One finger of a gripper must stand 22 mm further out than the other, because the moulding it holds is off-centre. This piece fills the gap.

- Inner neighbour: a flat block, 30 mm high, with two M4 threads 21 mm apart, one above the other.
- The gripper's jaw, 10 mm wide, runs between the threads and stands 6 mm proud of the block. It ends 6 mm ahead of the threads.
- Outer neighbour: a flat finger, 31 mm high, with matching clearance holes.
- The same two screws hold finger and spacer.
- Load: 32 N pushing the finger outward, 42.5 mm ahead of the screws.
- It rides on a moving jaw, so keep it small.
- Ten a year.

What matters is a flat, parallel 22 mm between block and finger. A milled piece of aluminium 6061-T6 gives that in few cuts.

It is 30 mm high, like the block, and 12 mm long with the screws at mid-length, so its front end is level with the jaw's. The grip tries to tip the finger about the spacer's rear edge, 6 mm behind the screws. Each screw then carries 32 × 48.5 / 6 / 2 = 129 N, which is little for M4.

A channel, 11 mm wide and 7 mm deep, straddles the jaw with 0.5 mm at each side and 1 mm above. The spacer therefore rests on the block alone and doesn't rock on the jaw. Between the channel and each 4.5 mm screw hole 2.75 mm of metal remains.

The part in build123d (millimetres):

```python
"""Finger spacer.

The origin is on the block's face, at the spacer's rear edge and mid-height, 6 mm behind the screws.
x points ahead, y runs along the height and z points outward, to the finger.
"""

from build123d import *

CLEAR = {2: 2.4, 2.5: 2.9, 3: 3.4, 4: 4.5, 5: 5.5, 6: 6.6}
BLOCK_H = 30
FINGER_SCREW = (6, 10.5)
SPACER_T, SPACER_L, SPACER_SLOT = 22, 12, (11, 7)
DOWN = (Align.CENTER, Align.CENTER, Align.MAX)
CUT = Mode.SUBTRACT
SIDES = (-1, 1)


def through(d, depth):
    Cylinder(d / 2, depth, align=DOWN, mode=CUT)


def box_between(x, y, z, mode=Mode.ADD):
    with Locations((sum(x) / 2, sum(y) / 2, sum(z) / 2)):
        Box(abs(x[1] - x[0]), abs(y[1] - y[0]), abs(z[1] - z[0]), mode=mode)


def both(size):
    return -size / 2, size / 2


FINGER_SCREWS = [(FINGER_SCREW[0], s * FINGER_SCREW[1]) for s in SIDES]

with BuildPart() as spacer:
    box_between((0, SPACER_L), both(BLOCK_H), (0, SPACER_T))
    box_between((0, SPACER_L), both(SPACER_SLOT[0]), (0, SPACER_SLOT[1]), CUT)
    with Locations(*[(x, y, SPACER_T) for x, y in FINGER_SCREWS]):
        through(CLEAR[4], SPACER_T)

result = spacer.part
```
